When a full 27 kg tank is lowered by hand into a spraying drone, it may arrive 20 mm off, and this guide must bring it to within 1 mm before its outlet meets the coupling. It mounts on a horizontal 16 mm tube with two 4.2 mm cross holes 26 mm either side of the middle; from that tube's axis the tank's underside ends up 15 mm below, and a vertical flute in the tank has its floor 41.3 mm away, 68 mm wide, with sides opening at 45 degrees. Liquid fertiliser and grit land on it, and with one guide in front of the tank and one behind, the yearly need is 4,000.

The tank scrapes down this part at every refill, so I want a tough plastic that slides on the tank without cutting it: PA6, injection moulded as a 2.5 mm shell.

The working face stands 40.3 mm from the tube's axis, 1 mm short of the flute's floor. It is 68 mm wide with 45 degree flanks. The flute is 70 mm wide where the face stands, so the tank can move 1 mm straight sideways. A 67.2 mm face would give 1 mm measured square to the flute's sides, but straight sideways it would let the tank move 1.4 mm, 0.4 mm too much. From 32 mm above the axis the face slopes back, and at the top, 64 mm up, it has receded by 20 mm. That is the misplacement it must catch. The upper corners slope too, to catch sideways error.

A half-round saddle fits the tube, so the guide cannot slide off it under load. Two screws go in from the tank side through 9 mm wells. Their heads sit 11 mm from the tube's axis, well behind the sliding face.

The model, in CadQuery:

```python
"""Tank guide. The origin is on the axis of the 16 mm tube, here called the brace, midway between its two cross holes."""

import math
import cadquery as cq

DRAFT = 1
CLEAR_M4 = 4.5
TANK_PLAY = 1
FLUTE_Y, FLUTE_HALF = 88, 34  # the flutes run out at the bottom, where they slide over the guides
SKID_X = 258
SKID_Z = 17
LEG_Y = 170
LEG_SPLAY = 9.5
BRACE_D = 16
BRACE_Z = 260
SPLAY = math.tan(math.radians(LEG_SPLAY))
LEG_WAY = cq.Vector(-SPLAY, -SPLAY, 1).normalized()  # up one of the drone's splayed legs, which carry the brace
LEG_FOOT = cq.Vector(SKID_X, LEG_Y, SKID_Z)
BRACE_AT = LEG_FOOT + LEG_WAY * ((BRACE_Z - SKID_Z) / LEG_WAY.z)
GUIDE_WALL, GUIDE_SEAT, GUIDE_FOOT, GUIDE_Z = 2.5, 11, -22, BRACE_AT.y - FLUTE_Y - TANK_PLAY  # a tank guide sits on each brace; z points to the tank and y up
GUIDE_NOSE = FLUTE_HALF  # the flute's 45 degree sides are TANK_PLAY further out at the face, so the tank has that play sideways too
GUIDE = [((0, 0, 1), (0, 0, GUIDE_Z)), ((0, 5, 8), (0, 32, GUIDE_Z)), ((1, 0, 1), (GUIDE_NOSE, 0, GUIDE_Z)), ((3, 2, 3), (GUIDE_NOSE, 12, GUIDE_Z)),  # the slopes catch a tank that comes 20 mm off
         ((50, 0, 1), (48, 0, 0)), ((0, 50, 1), (0, 64, 0)), ((0, -50, 1), (0, GUIDE_FOOT, 0))]
TRAY_BOLT_X = 26


def tan(degrees):
    return math.tan(math.radians(degrees))


def faceted(facets, wall=0):
    """A convex block bounded by facets, each moved in by wall."""
    block = cq.Workplane("XY").box(200, 200, 100, centered=(True, True, False))
    for way, point in facets:
        for side in (1, -1) if way[0] else (1,):
            normal = cq.Vector(side * way[0], way[1], way[2]).normalized()
            origin = cq.Vector(side * point[0], point[1], point[2]) - normal * wall
            beyond = cq.Workplane(cq.Plane(origin=origin, normal=normal)).rect(1000, 1000).extrude(500)
            block = block.cut(beyond)
    return block


def guide_wells(grown=0):
    foot = 0 if grown else GUIDE_SEAT
    return (
        cq.Workplane("XY", origin=(0, 0, foot))
        .pushPoints([(-TRAY_BOLT_X, 0), (TRAY_BOLT_X, 0)])
        .circle(9 / 2 + grown)
        .extrude(GUIDE_Z + 1 - foot, taper=-DRAFT)
    )


# A hollow with its corners rounded, except round its open side
room = (
    faceted(GUIDE, GUIDE_WALL)
    .edges("not <Z")
    .fillet(GUIDE_WALL / 2)
    .cut(guide_wells(GUIDE_WALL))
)

brace = cq.Workplane("YZ").circle(BRACE_D / 2).extrude(60, both=True)

# The bolt holes widen downwards from the seats
bolt_holes = (
    cq.Workplane("XY")
    .pushPoints([(-TRAY_BOLT_X, 0), (TRAY_BOLT_X, 0)])
    .circle(CLEAR_M4 / 2 + GUIDE_SEAT * tan(DRAFT))
    .extrude(GUIDE_SEAT, taper=DRAFT)
)

guide = faceted(GUIDE).cut(guide_wells()).cut(room).cut(brace).cut(bolt_holes)

result = guide
```
